Two cable fittings need a flat, watertight seat on a round hull wall. Design the piece that provides it; we use 40 a year.

The wall is polypropylene with an outer radius of 270 mm. Heights are measured down from its top edge, where a lug 40 wide stands out to radius 279. The wall has an upright slot there, 24 wide, from 8 to 56 below the edge, and a 5.4 hole at 65 for a locating dowel, 5 in diameter and 6 long. The deck lies at 86. It is bolted on after the pad is welded, and has to clear the weld's bead of 4 mm.

The fittings sit one above the other at 20 and 44, with their heads bearing at radius 276. Each has an M10 stem 16 long, a 16 mm hexagon head trimmed to 17.8 across its corners, a 1.5 mm O-ring under the head, and a 16 mm nut 5 thick inside. Whoever tightens the nut can't reach the head. Expect salt water, sun and 1 m of immersion.

Nobody can hold the head while the nut turns, so the pad has to. Its face stands 3 mm proud of the seats, and each fitting sits in a hexagon pocket 16.2 across flats. Pocket corners have a 2 mm radius, which a small cutter can make and the head's trimmed corners clear.

The material is polypropylene, to weld to the wall, in a black grade stabilised against the sun; plain polypropylene turns brittle in it. It is routed from plate: flat in front, hollowed to 270 radius behind. The O-ring seals on the flat floor of the pocket, round a 10.2 hole. Behind it a 22 mm recess leaves a seat 5 thick, so seat and nut take 10 of the 16 mm stem. The recess is smaller than the wall's slot, so the nut goes straight in.

The pad is 40 wide, as the lug is, and 74 high, which leaves 12 mm above the deck for the weld. A 4.8 mm hole behind holds the dowel.

The model, in OpenSCAD:

```openscad
// Gland pad. Its seats lie at z = 0, which is radius 276, and its top edge at y = 0, with y upward.
//
// WALL_TOP, GLAND_ZS and DOWEL_Z are heights above a floor that lies 363 below the wall's top edge.

$fn = 96;

M10_CLEAR = 10.2;
HULL_R = 270;
WALL_TOP = 363;
DOWEL_IN = 3.5;
DOWEL_SEAT = 4.8;
DOWEL_Z = 298;
PAD_FACE = 276;
PAD_SEAT = 5;
PAD_W = 40;
PAD_H = 74;
PANEL_CORNER = 4;
GLAND_ZS = [343, 319];
GLAND_ROOM = 24;  // width of the wall's slot, whose round ends are centred on the two fittings
KEY_PLAY = 0.2;  // the play widens the hexagon pockets
HEAD_FLATS = 16;
// a gland pad's face stands so far over its seats, and keys the hexagons
HEX_POCKET = 3;
HEX_CORNER = 2;
HEX_LEAD_IN = 0.4;
SEAT_MARGIN = 1;  // by which a pad's nut seat lies inside the wall's opening
eps = 0.01;

function pad_depth(width) = PAD_FACE - sqrt(pow(HULL_R, 2) - pow(width / 2, 2));

module outline() {
    hull() {
        translate([-PAD_W / 2, PANEL_CORNER - PAD_H])
            square([PAD_W, PAD_H - PANEL_CORNER]);
        for (side = [-1, 1])
            translate([side * (PAD_W / 2 - PANEL_CORNER), PANEL_CORNER - PAD_H])
                circle(PANEL_CORNER);
    }
}

module hex_pocket(grow = 0) {
    offset(r = HEX_CORNER + grow)
        offset(delta = -HEX_CORNER)
            circle((HEAD_FLATS + KEY_PLAY) / 2 / cos(30), $fn = 6);
}

module gland_hole() {
    // hexagon pocket and its lead-in
    linear_extrude(HEX_POCKET + eps)
        hex_pocket();
    hull() {
        translate([0, 0, HEX_POCKET - HEX_LEAD_IN])
            linear_extrude(eps)
                hex_pocket();
        translate([0, 0, HEX_POCKET])
            linear_extrude(eps)
                hex_pocket(HEX_LEAD_IN);
    }
    // nut seat
    translate([0, 0, -4 * PAD_SEAT])
        cylinder(h = 3 * PAD_SEAT, r = GLAND_ROOM / 2 - SEAT_MARGIN);
    // clearance hole
    translate([0, 0, -PAD_SEAT - eps])
        cylinder(h = PAD_SEAT + 2 * eps, d = M10_CLEAR);
}

difference() {
    translate([0, 0, -pad_depth(PAD_W) - 1])
        linear_extrude(HEX_POCKET + pad_depth(PAD_W) + 1)
            outline();
    translate([0, 0, -PAD_FACE])
        rotate([90, 0, 0])
            cylinder(h = 3 * PAD_H, r = HULL_R, center = true, $fn = 720);
    for (z = GLAND_ZS)
        translate([0, z - WALL_TOP, 0])
            gland_hole();
    translate([0, DOWEL_Z - WALL_TOP, HULL_R - PAD_FACE])
        cylinder(h = 2 * DOWEL_IN, d = DOWEL_SEAT, center = true);
}
```
